Hollow shaft of a robot joint's motor, 3,220 rpm, 4.3 N m at peak. z = 0 is the drive's mounting face, +z leads to the gear. On it sit, from the front:

- a lip seal for a 35 shaft, z = 52 to 56
- the gear's wave generator, bore 39, z = 15 to 46, pressed on; outside a recess of 70 it reaches z = 51
- a lip seal for 40, z = 6 to 10
- a ball bearing of bore 40, z = -3 to 4
- a magnet ring of bore 43, z = -35 to -9, bonded
- a second bearing of bore 40, z = -50 to -43, which locates the shaft
- a brake hub of bore 39, z = -64 to -50, pressed on
- an encoder hub of bore 35, from z = -64 back, pressed on; it leaves room to z = -73

A tube of 30 stands in the middle, turns slowly and must not be touched. The seals run in grease. 3,000 are needed a year.

Everything is pushed on from one end or the other, so the diameters climb from both ends to a collar of 46. Only the front bearing then slides over another's seat, the seal's hardened track. From the front they are 35, 39.04, 40.01 and 42.94; from the back 35.04, 39.04, 40.01 and 42.94. The 0.04 over the nominal bore is the press for wave generator and hubs. The magnets' seat is 0.06 under, for glue.

The bore is 31, which leaves 0.5 round the tube. The wall is thinnest at both ends, 2 mm. Even there 4.3 N m would give a shear of only 1.3 MPa, so strength doesn't choose the material. The lips do: they would wear a groove in soft metal at 3,220 rpm. 42CrMo4 can be induction hardened under the seals and ground.

It is turned and bored from tempered tube, because drilling a 31 mm hole through 127.5 of solid bar would waste nearly half of the steel.

The model, in CadQuery:

```python
"""Large rotor shaft."""

import math
import cadquery as cq

LEAD_IN = 0.5
PRESS = 0.04  # goes onto the spigot
GLUE_GAP = 0.06
PILOT_DEPTH = 3
BEARING_WIDTH = 7
SPRING_GAP = 1.5
REAR_PLATE_T = 6
GEAR_PILOT = 2

# z = 0 is the joint cartridge's mounting face, +z leads to the output.
flange_t = 10
stator = (100, 64, 36, 5)  # outside, bore, length, end winding
bearing = (6808, 40, 52)  # number, bore, outside
shaft_seal = (47, 4)  # outside, width
shaft_bore = 31
neck = 35  # both ends of the rotor shaft
nose_seal = (42, 4)  # outside, width
brake = (80, 23, 25, 14)  # outside, length, screw length, hub length
gear_length = 44

front = flange_t + GEAR_PILOT
seal_top = front - 2
spring_top = seal_top - shaft_seal[1] - 0.5
bearing_top = spring_top - SPRING_GAP
floor = bearing_top - BEARING_WIDTH
stack_top = floor - 1 - stator[3]
rear = floor - stator[2] - 2 - PILOT_DEPTH
plate_back = rear - REAR_PLATE_T
brake_hub_end = plate_back - brake[3]
brake_end = plate_back - brake[1]
shaft_end = brake_end + 1
gear_top = flange_t + gear_length
cam_top = gear_top - GEAR_PILOT - 1
nose_floor = gear_top - GEAR_PILOT + nose_seal[1]


def chamfered(corners):
    """A closed outline of (a, b) or (a, b, chamfer), with its chamfers cut."""
    outline = []
    for k, corner in enumerate(corners):
        if len(corner) == 2:
            outline.append(corner)
            continue
        for other in (corners[k - 1], corners[(k + 1) % len(corners)]):
            share = corner[2] / math.dist(corner[:2], other[:2])
            outline.append((corner[0] + (other[0] - corner[0]) * share, corner[1] + (other[1] - corner[1]) * share))
    return outline


def rotor_shaft_profile():
    """From the front: nose seal, wave generator, seal and bearing (k5), collar, magnets, locating bearing, the brake's hub that shuts it in, tail hub."""
    r, bore, nose, shoulder = bearing[1] / 2, shaft_bore / 2, nose_floor - 0.5, plate_back + BEARING_WIDTH
    journal, hub, tail, middle = r + 0.005, r - 0.5 + PRESS / 2, (neck + PRESS) / 2, r + 1.5 - GLUE_GAP / 2
    return [(bore, nose), (neck / 2, nose, LEAD_IN), (neck / 2, cam_top), (hub, cam_top, 0.3), (hub, front + 3), (journal, front + 3, 0.3), (journal, floor),
            (middle, floor), (middle, floor - 2), (r + 3, floor - 2), (r + 3, stack_top), (middle, stack_top), (middle, shoulder, 0.3), (journal, shoulder),
            (journal, plate_back + 0.2, 0.3), (hub, plate_back + 0.2), (hub, brake_hub_end, 0.3), (tail, brake_hub_end), (tail, shaft_end, 0.3), (bore, shaft_end)]


shaft = (
    cq.Workplane("XZ")
    .polyline(chamfered(rotor_shaft_profile()))
    .close()
    .revolve(360, (0, 0, 0), (0, 1, 0))
)

result = shaft
```
